Two of these plates, one each side of an upright battery, close the top of a drone's tail frame. In mm (sideways, rearward) from the craft's centre, M5 fasteners pass at (157,146), (157,204), (157,270), (126,251), (126,277), (62,277), (241,195), (212,265), (181,174.5), (181,272) and (228,230.5). M3 threads are needed for circuit-board posts at (79,289) and (79,332), a battery hanger at (112,148) and (112,212), and a cable grip at (131,180). The hanger's wall reaches 93.5 sideways; the battery's back is at 226 rearward, with a groove 14 wide and 5 deep centred 34 sideways to key it. The hanger pulls down with 144 N in a 3 g landing, and the arm block loads the plate with 3.4 kN sideways. A year's need is 100.

A flat plate can serve both sides if it has no top or bottom. I therefore laser-cut one outline from 3 mm 6061-T6 and tap it right through; turned over, it becomes the other side's deck.

The 3 mm thickness gives an M3 screw six turns of thread. It also keeps the pressure of five M5 screws under the arm block's 3.4 kN to 680 / (5 x 3) = 45 MPa.

The inner edge stands at 96.5 mm, 3 mm clear of the hanger's wall. An 8 mm wide tongue reaches 4 mm into the battery's groove, with 3 mm free on each side and 1 mm at its tip, so it keys the pack without gripping it.

A 14 mm wide finger runs back to 339 mm to carry both board posts. That saves a separate bracket.

CAD program (build123d, mm):

```python
"""Rear deck. One of two; the other is turned over."""

from math import cos, radians, sin
from build123d import *

CLEAR = {3: 3.4, 4: 4.5, 5: 5.5, 6: 6.6, 8: 9}  # clearance holes, ISO 273 medium
SIDES = (1, -1)
BODY_X, FRAME_END = 172, 286
RAIL_W = 30
RAIL_X = BODY_X - RAIL_W / 2
SOCKET_BOLTS_Y, END_BOLT_Y = (146, 204), 270
DECK_T = 3
PLATE_START = 134
CROSS_SCREWS = [(126, 251), (126, 277), (62, 277)]
CORNER = [(BODY_X, 164), (253, 189), (217, 278), (BODY_X, 284)]
CORNER_SCREWS = [(-9, -38), (-9, 38), (-72, -34.5), (-36, 56), (-8, 0)]  # along and across the arm
SIDE_ROOT = (235, 233.5)
SIDE_SWEEP = 22
BATTERY_W = 182
BATTERY_D = 92
BATTERY_Y = 180
BATTERY_KEY_X, BATTERY_KEY_W, BATTERY_KEY_D = 34, 8, 4  # tongues of the rear decks, in grooves that only the pack's back has
HANGER_X = BATTERY_W / 2 + 0.5
HANGER_SCREW_X = 112
HANGER_SCREW_Y = 32
BOARD_Y = 322
BOARD_HOLES = [(79, -33), (79, 10)]
GRIP_AT = (-131, 180)


def polygon(points, plane=Plane.XY, radius=0):
    """A face through these corners, all rounded by radius."""
    with BuildSketch(plane) as face:
        with BuildLine():
            Polyline(*points, close=True)
        make_face()
        if radius:
            fillet(face.vertices(), radius)
    return face.sketch


def corner_to_frame(along, across):
    """A point of the corner block in the frame's plan."""
    a = radians(SIDE_SWEEP)
    return SIDE_ROOT[0] + along * cos(a) - across * sin(a), SIDE_ROOT[1] + along * sin(a) + across * cos(a)


BLOCK_SCREWS = [corner_to_frame(*p) for p in CORNER_SCREWS]
PLATE_SCREWS = [*BLOCK_SCREWS, *CROSS_SCREWS]
PLATE_HOLES = [(x, y, CLEAR[5]) for x, y in (*PLATE_SCREWS, *((RAIL_X, y) for y in (*SOCKET_BOLTS_Y, END_BOLT_Y)))]
PLATE_WING = [(BODY_X, PLATE_START), *CORNER]


def plate(outline, holes, thickness):
    """A laser-cut plate on z = 0; holes are (x, y, diameter)."""
    with BuildPart() as flat:
        with BuildSketch():
            add(outline)
            for x, y, d in holes:
                with Locations((x, y)):
                    Circle(d / 2, mode=Mode.SUBTRACT)
        extrude(amount=thickness)
    return flat.part


BOARD_POSTS = [(x, BOARD_Y + y) for x, y in BOARD_HOLES]
HANGER_SCREWS = [(HANGER_SCREW_X, BATTERY_Y + s * HANGER_SCREW_Y) for s in SIDES]
REAR_DECK_TAPS = [(x, y, 3) for x, y in (*BOARD_POSTS, *HANGER_SCREWS, (-GRIP_AT[0], GRIP_AT[1]))]

slot_x, slot_y, post_x, post_y = HANGER_X + 5, BATTERY_Y + BATTERY_D / 2 + 6, *BOARD_POSTS[1]
inner, outer, tip = BATTERY_KEY_X - BATTERY_KEY_W / 2, BATTERY_KEY_X + BATTERY_KEY_W / 2, BATTERY_Y + BATTERY_D / 2 - BATTERY_KEY_D
outline = [(slot_x, PLATE_START), *PLATE_WING, (post_x + 7, FRAME_END), (post_x + 7, post_y + 7), (post_x - 7, post_y + 7),
           (post_x - 7, FRAME_END), (inner, FRAME_END), (inner, tip), (outer, tip), (outer, slot_y), (slot_x, slot_y)]

result = plate(polygon(outline, radius=2), PLATE_HOLES + REAR_DECK_TAPS, DECK_T)
```
